A crank pin drives the tray of our tube shaker round a 3.6 mm circle at up to 2,500 rpm. Please design the piece that fixes the pin's bearing under the tray.

Measure down from the tray's underside, on the bearing's axis. The tray is 2 mm aluminium sheet, with four holes for M4 screws on a 46 mm circle; the screws enter from above and reach 6 mm below the sheet. The pin is 12 mm across, with its root 33 mm down and its tip 4 mm down. It runs in a 6001 ball bearing (28 x 12 x 8 mm) and must slide freely through it, since other parts carry the tray's weight. The housing's deck lies 29 mm down.

With the heaviest ware the pin pushes sideways with 580 N, in a direction that turns with it. The parts may warm to 65 °C. Quantity: 1,000 a year.

Only a sideways force passes through this joint, so the holder is a short flanged cup, turned from 6061 aluminium. Seat, shoulder and circlip groove are cut in one chucking and share an axis.

The bearing's middle sits 9.5 mm below the tray, so the 580 N tips the flange with only 580 x 9.5 = 5.5 N m. The bearing is pressed in from below against a shoulder, and a circlip keeps it from working down. Above it a 24 mm bore gives room to the pin's tip, which stands 1.5 mm past the bearing.

The seat is 0.025 mm tight in the middle of its P7 band. At 65 °C the aluminium outgrows the 28 mm ring by about 0.015 mm, which leaves 0.010 mm. The press fit alone does not hold every ring, though: the widest seat (27.986 mm) grips the smallest ring (27.991 mm) by only 0.005 mm when cold, so at 65 °C that ring would be 0.010 mm loose and creep under the turning force. Every outer ring is therefore bonded into its degreased seat with high-strength bearing retainer as it is pressed in, in a film thin enough to stay out of the balls. Ring and wall together give about 0.0026 mm for each N/mm² between them, so bridging the 0.010 mm loads the film with only 0.010 / 0.0026 = 4 N/mm². The 580 N adds 580 / (28 x 8) = 2.6 N/mm², and such retainers hold 15 N/mm² or more. A worn bearing is changed together with its holder.

The cup is 36 mm across, which leaves 3.3 mm of wall behind the groove. The flange is 56 mm across and 6 mm thick, so the M4 screws use its full thickness. The whole holder is 17 mm high and stays 12 mm above the deck.

CAD program (OpenSCAD, mm):

```openscad
// Bearing holder. z runs up from the cup's lower end; the flange's top, at z = 17, lies against the tray's underside.

$fn = 96;

eps = 0.01;

EDGE = 0.5;
SMALL_M = 4;

// Bearing 6001: its seat is drawn in the middle of the fit's band
B6001_OUTSIDE = 28;
B6001_WIDTH = 8;
B6001_SHOULDER = 24;
B6001_TIGHT = 0.025;  // P7, a grade tighter for seats in warm aluminium; the outer ring is also bonded in with bearing retainer

// Circlip
CLIP_GROOVE = 29.4;
CLIP_SLOT = 1.3;
CLIP_EDGE = 2.2;

HOLDER_D = 36;
HOLDER_H = 17;
HOLDER_FLANGE = 56;
HOLDER_FLANGE_T = 6;
HOLDER_PCD = 46;


// Evenly spaced places on a pitch circle.
module ring_of(diameter, count, start = 0) {
    for (i = [0 : count - 1])
        rotate([0, 0, start + 360 * i / count])
            translate([diameter / 2, 0, 0])
                children();
}

// A body of revolution about z from its (radius, height) corners.
module turned(outline) {
    rotate_extrude()
        polygon(outline);
}

// The room for a bearing that is pressed in from below, and for its circlip.
module bearing_seat() {
    r = (B6001_OUTSIDE - B6001_TIGHT) / 2;
    floor_r = CLIP_GROOVE / 2;
    flank = CLIP_EDGE + CLIP_SLOT;
    turned([
        [0, -eps], [r + EDGE, -eps], [r + EDGE, 0], [r, EDGE],
        [r, CLIP_EDGE], [floor_r, CLIP_EDGE], [floor_r, flank], [r, flank],
        [r, flank + B6001_WIDTH], [0, flank + B6001_WIDTH]
    ]);
}

// Round body with a chamfered lower edge and a flange at the top.
module holder_body() {
    r = HOLDER_D / 2;
    under = HOLDER_H - HOLDER_FLANGE_T;
    turned([
        [0, 0], [r - EDGE, 0], [r, EDGE], [r, under],
        [HOLDER_FLANGE / 2, under], [HOLDER_FLANGE / 2, HOLDER_H], [0, HOLDER_H]
    ]);
}

module holder() {
    difference() {
        holder_body();
        translate([0, 0, -eps])
            cylinder(h = HOLDER_H + 2 * eps, d = B6001_SHOULDER);
        bearing_seat();
        ring_of(HOLDER_PCD, 4, 45)
            translate([0, 0, -eps])
                cylinder(h = HOLDER_H + 2 * eps, d = SMALL_M);
    }
}

holder();
```
